A thruster's round housing has to be joined to a vehicle's flat strut, with the cable passing through the joint. Datum: duct axis; y outward toward the strut, z along the duct from mid-length.
- Housing: radius 60, ends at z ±29. M2.5 threads at x ±9, z ±17 and at x ±17.25, z 0.
- Strut foot: hexagon, 27.5 across flats in x, 38 long in z. M4 screws reach 6 mm in, at z ±12; x ±9.25; and x ±8, z ±8. Foot at y 85 or less.
- Cable sleeve on the y axis: 17.94 across up to y 62.5, then 11.94 up to y 73.4. Its end holds an O-ring, 10 mm across, that must not escape.
- Cable: 7 mm, straight out.
- Load: 350 N along the duct, acting on its axis.
- Seawater. Quantity: 300 a year.

350 N acts 60 mm below the seat, a moment of 21 N m. The saddle is therefore long, 48 mm, with four of its six screws out at z ±17. Tipping about one end loads the far pair with about 187 N each, 55 MPa in M2.5.

The boss repeats the foot's hexagon, with rounded corners, and ends at y 75.5. That leaves room for M4 threads 7.5 mm deep above the sleeve's flange; the nearest stand 1.25 mm from the nose's bore. Stepped bores take the sleeve with 0.1 mm of end play. Over its nose a 1 mm web with an 8 mm cable hole keeps the O-ring in.

The four outer screw heads sink 2.6 mm into a flat crown, clear of the boss. The flanks are convex and the ends conical.

It is milled from 6061-T6 block in two set-ups, outside first, then the seat while the boss is held. It is tumbled and anodised.

The part in FreeCAD (millimetres):

```python
"""Saddle, from the duct's axis at mid-length. It faces -y: the brief's outward y is -y here."""

import math
import FreeCAD as App
import Part
from FreeCAD import Vector

DUCT_D = 120
SADDLE_L, SADDLE_W = 48, 43
SADDLE_END_ANGLE = 33
CROWN_Y, FLANK_R = 66, 15
BOSS_Y, BOSS_W, BOSS_L = 75.5, 27.5, 38
BOSS_ANGLE, BOSS_CORNER, BOSS_BREAK = 40, 2.5, 0.3
M4, M4_PITCH = 4, 0.7  # eight holes take the vehicle's strut
MOUNT_ALONG, MOUNT_DIAGONAL, MOUNT_ACROSS = 12, 8, 9.25
MOUNT_TAP_L, MOUNT_DRILL_L = 7.5, 9
RECESS_D, RECESS_L, CABLE_HOLE_D = 11.5, 1, 8
CROWN_SCREW_X, CROWN_SCREW_Z, CROWN_SEAT_Y = 9, 17, 63.4
FLANK_SCREW_X, FLANK_SEAT_Y = 17.25, 59.7
SADDLE_HOLE_D, SADDLE_CBORE_D = 2.7, 5
DRILL_POINT = 140
GLAND_D = 18
NOSE_D = 12
GLAND_END_PLAY = 0.1
GLAND_FLANGE_Y = 62.5
GLAND_NOSE_Y = 73.4
MOUNT_HOLES = ([(0, s * MOUNT_ALONG) for s in (1, -1)] + [(s * MOUNT_ACROSS, 0) for s in (1, -1)]
               + [(s * MOUNT_DIAGONAL, t * MOUNT_DIAGONAL) for s in (1, -1) for t in (1, -1)])
CROWN_SCREWS = [(s * CROWN_SCREW_X, t * CROWN_SCREW_Z, CROWN_SEAT_Y) for s in (1, -1) for t in (1, -1)]
FLANK_SCREWS = [(s * FLANK_SCREW_X, 0, FLANK_SEAT_Y) for s in (1, -1)]
DOWN = Vector(0, 0, -1)


def side(y, x=0, z=0):
    """The plane square to the saddle's axis, y from the duct's axis."""
    return App.Placement(Vector(x, -y, z), App.Rotation(Vector(1, 0, 0), 90)).toMatrix()


def section(points):
    """A closed (radius, z) outline to revolve."""
    corners = [Vector(radius, 0, z) for radius, z in points]
    return Part.Face(Part.makePolygon(corners + corners[:1]))


def blind_hole(d, tapped, core, drilled, angle=DRILL_POINT):
    """A tapped hole down from z = 0: the thread, the tap drill below it and the drill's point."""
    point = core / 2 * math.tan(math.radians(90 - angle / 2))
    outline = section([(0, 0), (d / 2, 0), (d / 2, -tapped), (core / 2, -tapped), (core / 2, -drilled), (0, -drilled - point)])
    return outline.revolve(Vector(0, 0, 0), Vector(0, 0, 1), 360)


def counterbored_hole(d, cbore_d, cbore_l, depth):
    """A counterbored hole down from z = 0."""
    hole = Part.makeCylinder(d / 2, depth, Vector(0, 0, 0), DOWN)
    return hole.fuse(Part.makeCylinder(cbore_d / 2, cbore_l, Vector(0, 0, 0), DOWN))


def saddle_outline():
    """The saddle across the duct: a flat crown and two convex flanks, (x, distance from the axis)."""
    return (BOSS_W / 2, CROWN_Y), (SADDLE_W / 2, math.sqrt((DUCT_D / 2) ** 2 - (SADDLE_W / 2) ** 2))


def boss_corners():
    shoulder = BOSS_L / 2 - BOSS_W / 2 * math.tan(math.radians(BOSS_ANGLE))
    return [(0, BOSS_L / 2), (-BOSS_W / 2, shoulder), (-BOSS_W / 2, -shoulder), (0, -BOSS_L / 2), (BOSS_W / 2, -shoulder), (BOSS_W / 2, shoulder)]


r = DUCT_D / 2
(crown_x, _), (edge_x, edge_y) = saddle_outline()
taper = math.tan(math.radians(SADDLE_END_ANGLE))

# Middle of the flank's arc: out from the chord by the sagitta
run, drop = edge_x - crown_x, CROWN_Y - edge_y
chord = math.sqrt(run ** 2 + drop ** 2)
sagitta = FLANK_R - math.sqrt(FLANK_R ** 2 - (chord / 2) ** 2)
flank_x = (crown_x + edge_x) / 2 + sagitta * drop / chord
flank_y = (CROWN_Y + edge_y) / 2 + sagitta * run / chord

bottom = -(SADDLE_L / 2 + 1)
crown_left, crown_right = Vector(-crown_x, -CROWN_Y, bottom), Vector(crown_x, -CROWN_Y, bottom)
edge_left, edge_right = Vector(-edge_x, -edge_y, bottom), Vector(edge_x, -edge_y, bottom)
profile = Part.Wire([
    Part.LineSegment(crown_left, crown_right).toShape(),
    Part.Arc(crown_right, Vector(flank_x, -flank_y, bottom), edge_right).toShape(),
    Part.Arc(edge_right, Vector(0, -r, bottom), edge_left).toShape(),
    Part.Arc(edge_left, Vector(-flank_x, -flank_y, bottom), crown_left).toShape(),
])
saddle = Part.Face(profile).extrude(Vector(0, 0, -2 * bottom))

# Both ends are cones about the duct's axis
ends = [(radius, SADDLE_L / 2 - (radius - r) * taper) for radius in (r - 1, BOSS_Y)]
ring = section([*ends, *[(radius, -z) for radius, z in ends[::-1]]])
saddle = saddle.common(ring.revolve(Vector(0, 0, 0), Vector(0, 0, 1), 360))

boss_l = BOSS_Y - CROWN_Y
corners = [Vector(x, -CROWN_Y, z) for x, z in boss_corners()]
boss = Part.Face(Part.makePolygon(corners + corners[:1])).extrude(Vector(0, -boss_l, 0))
boss = boss.makeFillet(BOSS_CORNER, [e for e in boss.Edges if abs(e.Length - boss_l) < 1e-6])
saddle = saddle.fuse(boss).removeSplitter()

cable_hole = counterbored_hole(CABLE_HOLE_D, RECESS_D, RECESS_L, BOSS_Y - edge_y)
saddle = saddle.cut(cable_hole.transformed(side(BOSS_Y)))
top_edges = [e for e in saddle.Edges if abs(e.CenterOfMass.y + BOSS_Y) < 1e-4]
cable_edge = [e for e in saddle.Edges
              if isinstance(e.Curve, Part.Circle)
              and abs(e.Curve.Radius - CABLE_HOLE_D / 2) < 1e-4
              and abs(e.CenterOfMass.y + BOSS_Y - RECESS_L) < 1e-4]
saddle = saddle.makeChamfer(BOSS_BREAK, top_edges + cable_edge)

mount_hole = blind_hole(M4, MOUNT_TAP_L, M4 - M4_PITCH, MOUNT_DRILL_L)
for x, z in MOUNT_HOLES:
    saddle = saddle.cut(mount_hole.transformed(side(BOSS_Y, x, z)))
for d, y in ((NOSE_D, GLAND_NOSE_Y), (GLAND_D, GLAND_FLANGE_Y)):
    pocket = Part.makeCylinder(d / 2, y - edge_y, Vector(0, 0, 0), DOWN)
    saddle = saddle.cut(pocket.transformed(side(y + GLAND_END_PLAY)))
for x, z, seat_y in CROWN_SCREWS + FLANK_SCREWS:
    screw_hole = counterbored_hole(SADDLE_HOLE_D, SADDLE_CBORE_D, CROWN_Y - seat_y, CROWN_Y - edge_y)
    saddle = saddle.cut(screw_hole.transformed(side(CROWN_Y, x, z)))

result = saddle.removeSplitter()
Part.show(result)
```
